- Latches a valve lever to a fixed notched plate, and lifts clear when the trigger is squeezed.
- Datum: stem axis (x = 0) and the plate's underside (z = 0); the lever lies along x.
- Plate: notches every 10°, 3.4 mm wide with 5° flanks and chamfered mouths, top at z 10.5, 8.5 mm deep, outer radius 42 mm, inner end sloping from radius 34.5 mm at the top to 39.5 mm at z 0. Five extra notches are available beyond the ten positions.
- Pivot: 6 mm pin at x 84, z 28.5.
- Spring: 12 mm outside, at x 58, pressing down with 40 N from z 50.5.
- Trigger: its tip, at x 149, z 25, pushes down 10 mm.
- Lock knob: a 12 × 7.2 mm foot at x 137 passes through the tail, turns under it to block it, or hooks over the lowered tail to hold the pawl clear.
- Lever's inner walls: 47 mm apart at x 50, 40 at x 110, 25 at x 187. Nearer the stem, the nose fits between two ribs that run out from the stem axis at 30.5° to either side, from z 14 up.
- Holds 35 Nm; damp air, 0 to 60 °C.
- 5,000 a year.

At a radius of 39 mm, 35 Nm makes 900 N. The five spare notches allow six teeth, of which three bear on their full flanks in either direction, over about 52 mm²: 17 MPa. The teeth are moulded in PA6-GF30, 3.2 mm wide, and drop 4.5 mm into the notches. Each is relieved on its outer flank, because the nose moves inward as it rises.

The tip pushes 65 mm from the pivot and the teeth lie 42 mm from it, so 10 mm of push lifts them about 6.5 mm. That clears the bite.

The body is a drafted channel with 3 mm walls, open at the top, with a cup for the spring. A curved wall backs the teeth and a cross rib stiffens the nose. Pads beside the nose pass the side load to the lever's walls. They have 0.3 mm of play a side, since nylon swells in damp air.

A 16 × 8.8 mm slot in the tail lets the knob's foot through.

Forcing the latched lever well beyond 35 Nm could overload the teeth.

CAD program (CadQuery, mm):

```python
"""Pawl."""

from math import radians, sin, tan
import cadquery as cq

DRAFT = 1
PLAY = 0.2
TEETH_H = 10.5
TEETH_R = 42
ROOT_TOP = 34.5
ROOT_FOOT = 39.5
STEP = 10
NOTCH_W = 3.4
FLANK = 5
ENTRY = 0.6
DOME_H = 57
LEVER_L = 330
ARM_PLAN = [(0, 31), (110, 24.4), (190, 17.3)]
PIN_D = 6
PAWL_PIN = (84, 28.5)
WALL = 4.5
ROOF_Z = 50.5
PAWL_W = 46.8
PAWL_TOP = 36
PAWL_TEETH = 6
BITE = 4.5
SHELL = 3
NOSE_Z, TAIL_Z, BACKING_R = TEETH_H + 0.5, 22, TEETH_R + 3
PAWL_PLAN = [(30.5, 16.5), (44, PAWL_W / 2), (110, 19.4), (155, 13.5)]
GUIDE_X, GUIDE_H, GUIDE_PLAY = (44.5, 54), 10, 0.3  # pads by which its nose bears on the walls of the arm, with room for the nylon to swell
PAWL_FLOOR = [(70, NOSE_Z), (118, TAIL_Z)]
TAIL_RAMP = [(144, PAWL_TOP), (151, TAIL_Z + SHELL)]
REST_X = 166
KNOB_X = 137
BARREL_D = 12
KEYWAY_W = 8.8
SPRING_X, SPRING_Z = 58, NOSE_Z + SHELL
PAWL_SPRING = (1.4, 12, ROOF_Z - SPRING_Z)  # wire, outside and fitted length


def mirrored(half):
    """The whole outline of a shape that is symmetric about its first axis."""
    return [(u, -v) for u, v in half] + half[::-1]


def trough(inner, outer, mouth, floor):
    """Section of a drafted ring wall."""
    lean = abs(floor - mouth) * tan(radians(DRAFT))
    return [(inner, mouth), (outer, mouth), (outer - lean, floor), (inner + lean, floor)]


def ring(section):
    """A section in x and z, turned about the z axis."""
    return cq.Workplane("XZ").polyline(section).close().revolve(360, (0, 0, 0), (0, 1, 0))


def prism(plan):
    """A drafted block that rises from a symmetric plan."""
    return cq.Workplane("XY").polyline(mirrored(plan)).close().extrude(DOME_H, taper=DRAFT)


def spring_cup(spring, depth):
    return ring(trough(spring[1] / 2 + 0.5, spring[1] / 2 + 2.5, 0, depth))


def rounded(outline):
    """An outline with round corners at its two ends."""
    return cq.Sketch().face(outline.val()).vertices("<X or >X").fillet(1.5)


def channel(plan, floor, top):
    """A drafted trough that is open at the top and widest at its floor."""
    outline = cq.Workplane("XY").polyline(mirrored(plan)).close()
    outside = cq.Workplane("XY").placeSketch(rounded(outline)).extrude(top, taper=DRAFT)
    cavity = (
        cq.Workplane("XY")
        .placeSketch(rounded(outline.offset2D(-SHELL)))
        .extrude(-top, taper=DRAFT)
        .translate((0, 0, top))
    )
    side = (
        cq.Workplane("XZ", origin=(0, PAWL_W, 0))
        .polyline([(0, floor[0][1]), *floor, (LEVER_L, floor[-1][1]), (LEVER_L, top), (0, top)])
        .close()
        .extrude(2 * PAWL_W)
        .edges("|Y and (not <X) and (not >X)")
        .fillet(10)
    )
    return outside.intersect(side).cut(cavity.intersect(side.translate((0, 0, SHELL))))


# the wall that backs the teeth
pawl = ring(trough(BACKING_R, BACKING_R + SHELL, NOSE_Z, TEETH_H - BITE))

half, flank = (NOTCH_W - PLAY) / 2, tan(radians(FLANK))
drift = (PAWL_PIN[1] - TEETH_H + BITE / 2) / (PAWL_PIN[0] - TEETH_R)  # the nose moves inward as it rises
for angle in range(STEP // 2, STEP * PAWL_TEETH // 2, STEP):  # chamfered teeth; the outer flanks are relieved for the drift
    inner, outer = (
        [
            (half + 2 * ENTRY, NOSE_Z),
            (half + ENTRY - PLAY, TEETH_H),
            (half - ENTRY * flank, TEETH_H - ENTRY),
            (half - ENTRY * flank - (BITE - 2 * ENTRY) * lean, TEETH_H - BITE + ENTRY),
            (half - BITE * lean - ENTRY, TEETH_H - BITE),
        ]
        for lean in (flank, flank + drift * sin(radians(angle)))
    )
    tooth = (
        cq.Workplane("YZ", origin=(ROOT_TOP, 0, 0))
        .polyline([(-y, z) for y, z in inner] + outer[::-1])
        .close()
        .extrude(BACKING_R + 1 - ROOT_TOP)
        .rotate((0, 0, 0), (0, 0, 1), angle)
    )
    pawl = pawl.union(tooth).union(tooth.mirror("XZ"))
pawl = pawl.cut(cq.Workplane(obj=cq.Solid.makeCone(ROOT_FOOT + 1, ROOT_TOP + 1, NOSE_Z)))

under_nose = (
    cq.Workplane("XY", origin=(0, 0, NOSE_Z))
    .polyline(mirrored(PAWL_PLAN))
    .close()
    .offset2D(-2 * PLAY)
    .extrude(-NOSE_Z, taper=DRAFT)
)
between_walls = (
    cq.Workplane("XY", origin=(0, 0, NOSE_Z))
    .rect(LEVER_L, PAWL_W - 2 * SHELL)
    .extrude(-NOSE_Z, taper=DRAFT)
)
pawl = pawl.intersect(under_nose).intersect(between_walls)
pawl = pawl.union(channel(PAWL_PLAN, PAWL_FLOOR, PAWL_TOP))

# guide pads
pads = (
    cq.Workplane("XY", origin=(0, 0, NOSE_Z))
    .polyline(mirrored([(x, PAWL_W) for x in GUIDE_X]))
    .close()
    .extrude(GUIDE_H)
    .cut(cq.Workplane("XY", origin=(0, 0, NOSE_Z)).rect(LEVER_L, PAWL_W - WALL).extrude(GUIDE_H))
)
pawl = pawl.union(prism([(x, y - WALL - GUIDE_PLAY) for x, y in ARM_PLAN[:2]]).intersect(pads))

# cross rib for the side load
rib = (
    cq.Workplane("XY", origin=(BACKING_R, 0, SPRING_Z))
    .rect(SHELL, PAWL_W - SHELL)
    .extrude(PAWL_PIN[1] - SPRING_Z, taper=DRAFT)
)
pawl = pawl.union(rib)
pawl = pawl.union(spring_cup(PAWL_SPRING, SHELL).translate((SPRING_X, 0, SPRING_Z)))

# the tail is open for the trigger's nose
tail = (
    cq.Workplane("XZ")
    .polyline([*TAIL_RAMP, (REST_X, TAIL_Z + SHELL), (REST_X, PAWL_TOP)])
    .close()
    .extrude(PAWL_W, both=True)
)
pawl = pawl.cut(tail)

# the knob's foot passes here
keyway = (
    cq.Workplane("XY", origin=(KNOB_X + 0.5, 0, TAIL_Z))
    .rect(BARREL_D + 4, KEYWAY_W)
    .extrude(SHELL)
    .edges("|Z")
    .fillet(1)
)
pawl = pawl.cut(keyway)

pin = cq.Workplane("XZ").pushPoints([PAWL_PIN]).circle((PIN_D + PLAY) / 2).extrude(PAWL_W, both=True)
result = pawl.cut(pin)
```
